- Closes a window in a robot's hollow cast arm, and comes off for work on the cables inside.
- Datum: the window's centre, with x along its length.
- The window is 130 x 52 mm with rounded ends.
- Round it the casting has a flat land of 168 x 86 mm with 13 mm corners.
- The land has six M5 threads, 9 mm deep, at x = −68, 0 and 68 and y = −34 and 34.
- The land is left as cast, so it is not perfectly even.
- It bears no load beyond handling, but must keep out dust and splashes (IP54).
- Yearly need: 240.

Sealing on a rough land matters here, not strength. The cover is 166 x 84 mm, 1 mm inside the land all round, so it does not overhang. It overlaps the window by 18 mm at the ends and 16 mm at the sides, which leaves a broad band for sealant to fill the casting's unevenness.

Flat S235, 3 mm thick, is stiff enough to press on that sealant between screws 68 mm apart. The six holes are 5.5 mm, so M5 screws find their threads despite small errors of position. Corners of 12 mm follow the land's.

Laser cutting gives outline and holes in one step and needs no tool. Paint protects the steel.

CAD program (OpenSCAD, mm):

```openscad
// Large cover.

$fn = 96;

eps = 0.01;

// A window through which a core is held, and its cover.
cover = [166, 84];
screws = [for (x = [-68, 0, 68], y = [-34, 34]) [x, y]];

corner_r = 12;
clear_5 = 5.5;
hatch_t = 3;

module rectangle_rounded(size, r) {
    offset(r = r)
        square([size[0] - 2 * r, size[1] - 2 * r], center = true);
}

difference() {
    linear_extrude(height = hatch_t)
        rectangle_rounded(cover, corner_r);
    for (p = screws)
        translate([p[0], p[1], -eps])
            cylinder(h = hatch_t + 2 * eps, d = clear_5);
}
```
